Please design the rails that run from front to back in the lower frame of a wafer asher. Datum: the frame's front face, the house floor and the machine's centre line.

The posts and cross rails that they join are 25 mm square tube of 304 stainless. Their facing sides stand 25 and 875 mm behind the front. Rails are centred 102.5 and 737.5 mm above the floor, at 135 and 487.5 mm to either side. A sheet floor lies on the lower ones at 115 mm, the machine table on the upper ones at 750 mm. Short posts meet the outer rails 377.5 mm behind the front.

About 120 kg stands at table level. A third of it can fall on the middle of one rail, which makes 400 N. The machine stands in a cleanroom and is wiped with alcohol. We need 192 rails a year.

The rail fills the gap between front and rear members: 875 − 25 = 850 mm. I use 304 tube, 25 × 25 × 2 mm, sawn square. It is the alloy of the posts, so it welds to them without a change of filler, and it needs no paint in a cleanroom. The frame is passivated after welding.

The 25 mm section matches the members at both ends. Top and underside come out flush, and floor and table lie flat across the joints.

With free ends, 400 N at mid-length gives 400 × 850 / 4 = 85 N m. The section modulus is about 1250 mm³, so the stress is 68 MPa, a third of what 304 bears before it yields. The sag would be about 1.7 mm; the welded ends reduce it.

The rail has no holes and both ends are alike, so one saw stop makes all eight, and none can be fitted the wrong way round.

The model, in build123d:

```python
"""Side rail, drawn upright: its front end is centred on the origin, and z runs along it toward the back of the machine."""

from functools import cache
from build123d import *

UP = (0, 0, 1)
BACK = (0, 1, 0)
RIGHT = (1, 0, 0)
WIDTH = 1000
DEPTH = 900
TUBE, TUBE_WALL, TUBE_CORNER = 25, 2, 2.5
SILL_Z = 90  # height of the levelling feet
FRAME_TOP, ROOF_Z = 750, 1773
SIDE, INSIDE = WIDTH / 2, WIDTH / 2 - TUBE
BAY_BOTTOM, BAY_TOP = SILL_Z + TUBE, FRAME_TOP - TUBE
FRONT_POST_X = -96.5
REAR_POST_X = 162.5
BEARER_X = 135
FASCIA_Y = 340
UPRIGHT_W, UPRIGHT_D, HEADER_H, HEADER_D = 20, 50, 15, 30
HOOD_Y = FASCIA_Y + UPRIGHT_D
CUT = Mode.SUBTRACT


def grid(dx, dy, x=0, y=0):
    return sorted({(x + i * dx / 2, y + j * dy / 2) for i in (-1, 1) for j in (-1, 1)})


AXIS_X, NEAR_Y, FAR_Y = SIDE - TUBE / 2, TUBE / 2, DEPTH - TUBE / 2
LOW_Z, HIGH_Z, EAVE_Z = SILL_Z + TUBE / 2, FRAME_TOP - TUBE / 2, ROOF_Z - TUBE / 2
HEADER_HALF = SIDE - UPRIGHT_W
MEMBERS = {  # direction, length, and where each copy starts
    "Front post": (UP, FRAME_TOP - SILL_Z, [(x, NEAR_Y, SILL_Z) for x in (-AXIS_X, AXIS_X)]),
    "Rear post": (UP, ROOF_Z - SILL_Z, [(x, FAR_Y, SILL_Z) for x in (-AXIS_X, AXIS_X)]),
    "Side rail": (BACK, DEPTH - 2 * TUBE, [(x, TUBE, z) for x in (-AXIS_X, AXIS_X, -BEARER_X, BEARER_X) for z in (LOW_Z, HIGH_Z)]),
    "Cross rail": (RIGHT, 2 * INSIDE, [(-INSIDE, y, z) for y, z in ((NEAR_Y, LOW_Z), (NEAR_Y, HIGH_Z), (FAR_Y, LOW_Z), (FAR_Y, HIGH_Z), (FAR_Y, EAVE_Z))]),
    "Middle post": (UP, BAY_TOP - BAY_BOTTOM, [(x, y, BAY_BOTTOM) for x, y in ((FRONT_POST_X, NEAR_Y), (REAR_POST_X, FAR_Y), *grid(2 * AXIS_X, 0, 0, HOOD_Y - TUBE / 2))]),
    "Upright": (UP, ROOF_Z - FRAME_TOP, [(x, y, FRAME_TOP) for x, y in grid(WIDTH - UPRIGHT_W, 0, 0, FASCIA_Y + UPRIGHT_D / 2)]),
    "Roof rail": (BACK, DEPTH - TUBE - HOOD_Y, [(x, HOOD_Y, EAVE_Z) for x in (-AXIS_X, AXIS_X)]),
    "Header": (RIGHT, 2 * HEADER_HALF, [(-HEADER_HALF, FASCIA_Y + HEADER_D / 2, ROOF_Z - HEADER_H / 2)]),
}


def frame_tube(name, w=TUBE, h=TUBE):
    with BuildSketch() as section:
        RectangleRounded(w, h, TUBE_CORNER)
        RectangleRounded(w - 2 * TUBE_WALL, h - 2 * TUBE_WALL, TUBE_CORNER - TUBE_WALL, mode=CUT)
    extrude(section.sketch, MEMBERS[name][1])


@cache
def make_member(name):
    with BuildPart() as member:
        frame_tube(name)
    return member.part


result = make_member('Side rail')
```
